- Screwed plug that guides a throttle stem, forms its valve seat and locks the valve case to a housing. 6,000 a year.
- Datum: the saw's axis; heights along the stem, up positive.
- Housing: 15.5 mm hole; wall from -17 to -19.75 in the middle, its skin crowned across the saw to a 32 mm radius; nothing may stand out.
- Case bores, from below: 15 mm to -15, 12.5 mm to -12, M12 x 1 to -3.3, 11 mm to 0.3, 10.1 mm to 10.
- Air at 6.3 bar enters the case at 5.4 and leaves through a 3.5 mm hole at -1.5. Both sides of that hole need sealing, with 1.5 mm O-rings.
- Stem: 4.55 mm, lifted 2.1 mm to open, its O-ring working between -12 and -8.5. Above -7 it has a 3 mm neck and, from 2.45 to 3.15 when shut, a 5.5 mm lip that must pass the seat.
- The stem's soft ring, about 7 mm outside, closes downward at about 4.2, with some 33 N at every stop.
- Open area at least 5 mm². Oily, damp air.

One turned piece keeps guide and seat in line. Free-cutting steel 11SMnPb30 suits the many small diameters, and blackening is enough in oily air.

The stem bore is 4.6 mm up to -5.6, so the stem's O-ring never leaves it. Above, the throat opens to 5.8 mm and leaves 19 mm² round the neck. The stem's lip passes with 0.15 mm all round. That gap is only 2.7 mm², but at full lift the lip's underside is at 4.55, above the mouth, and over 14 mm² is open beneath it. Air goes out through a 3.5 mm cross hole in an 8 mm waist.

The mouth is a full 1 mm radius. A sharp or chamfered edge would cut into the soft ring at every closing.

Grooves above and below the outlet hold O-rings 7.5 x 1.5 and 10 x 1.5. The upper one is small enough to pass the thread; behind it 0.85 mm of wall remains. The 14.9 mm head seats at -15 and spans case and housing, so it locks them together. An 8 mm hexagon ends at -19.3, which is under the skin even at its corners: 4.6 mm out, the crowned skin is at -19.4, and a hexagon ending at -19.7 would stand out there by up to 0.3 mm. It is only 1.6 mm long, so that the head reaches down to -17.7, 0.7 mm into the housing's wall.

The part in FreeCAD (millimetres):

```python
"""Valve cap. Guides the stem, ends in the seat, and keys the throttle case to the body.

X runs up the stem from the saw's axis; the heights named _Z are laid along it.
"""

import math

import FreeCAD as App
import Part
from FreeCAD import Vector

EDGE = 0.3
GLAND_W = 2.15
WIDE_SEAL_D, WIDE_GLAND_D = 10, 12.5  # gland of an O-ring 10 x 1.5
CAP_Z = -19.3  # keeps the hexagon's corners under the crowned skin
CAP_SEAT_Z = -15
CAP_GLAND_Z = -12
CAP_THREAD_Z = -4.8
SEAT_Z = 4.2
CAP_D = 15
CAP_THREAD = 12
CAP_HEX = 8
CAP_HEX_L = 1.6  # leaves the head long enough to reach into the housing's wall
CAP_WAIST_D = 8
CAP_WAIST_Z = 0.3
CAP_SEAL_D, CAP_GLAND_D = 7.5, 10.1  # gland of an O-ring 7.5 x 1.5, which clears the thread on its way in
STEM_BORE, THROAT_D, THROAT_L, SEAT_R = 4.6, 5.8, 9.8, 1
DELIVERY_D = 3.5
DELIVERY_Z = -1.5


def turn(profile):
    """Solid turned about X from a profile of (x, radius) points."""
    points = [Vector(x, r, 0) for x, r in profile]
    face = Part.Face(Part.makePolygon(points + points[:1]))
    return face.revolve(Vector(0, 0, 0), Vector(1, 0, 0), 360)


land = CAP_GLAND_D - 0.1
cap = turn([
    (CAP_Z + CAP_HEX_L, 0),
    (CAP_Z + CAP_HEX_L, (CAP_D - 0.1) / 2 - EDGE),
    (CAP_Z + CAP_HEX_L + EDGE, (CAP_D - 0.1) / 2),
    (CAP_SEAT_Z, (CAP_D - 0.1) / 2),
    (CAP_SEAT_Z, (WIDE_GLAND_D - 0.1) / 2),
    (CAP_GLAND_Z - GLAND_W, (WIDE_GLAND_D - 0.1) / 2),
    (CAP_GLAND_Z - GLAND_W, WIDE_SEAL_D / 2),
    (CAP_GLAND_Z, WIDE_SEAL_D / 2),
    (CAP_GLAND_Z, CAP_THREAD / 2),
    (CAP_THREAD_Z - 0.8, CAP_THREAD / 2),
    (CAP_THREAD_Z, CAP_THREAD / 2 - 0.8),
    (CAP_THREAD_Z, CAP_WAIST_D / 2),
    (CAP_WAIST_Z, CAP_WAIST_D / 2),
    (CAP_WAIST_Z, land / 2),
    (SEAT_Z - 1 - GLAND_W, land / 2),
    (SEAT_Z - 1 - GLAND_W, CAP_SEAL_D / 2),
    (SEAT_Z - 1, CAP_SEAL_D / 2),
    (SEAT_Z - 1, land / 2),
    (SEAT_Z - 0.2, land / 2),
    (SEAT_Z, land / 2 - 0.2),
    (SEAT_Z, 0),
])

hex_r = CAP_HEX / math.cos(math.pi / 6) / 2
corners = [
    Vector(CAP_Z, hex_r * math.cos(i * math.pi / 3), hex_r * math.sin(i * math.pi / 3))
    for i in range(6)
]
hexagon = Part.Face(Part.makePolygon(corners + corners[:1])).extrude(Vector(CAP_HEX_L, 0, 0))

bore = turn([
    (CAP_Z, 0),
    (CAP_Z, STEM_BORE / 2),
    (SEAT_Z - THROAT_L - EDGE, STEM_BORE / 2),
    (SEAT_Z - THROAT_L, STEM_BORE / 2 + EDGE),
    (SEAT_Z - THROAT_L, THROAT_D / 2),
    (SEAT_Z, THROAT_D / 2),
    (SEAT_Z, 0),
])

delivery = Part.makeCylinder(
    DELIVERY_D / 2, 2 * CAP_WAIST_D, Vector(DELIVERY_Z, 0, -CAP_WAIST_D), Vector(0, 0, 1)
)

cap = cap.fuse(hexagon).cut(bore).removeSplitter()
seat = [
    e for e in cap.Edges
    if isinstance(e.Curve, Part.Circle)
    and abs(e.Curve.Radius - THROAT_D / 2) < 1e-4
    and abs(e.Curve.Center.x - SEAT_Z) < 1e-4
]
cap = cap.makeFillet(SEAT_R, seat)  # the seat: no edge meets its O-ring
result = cap.cut(delivery)
Part.show(result)
```
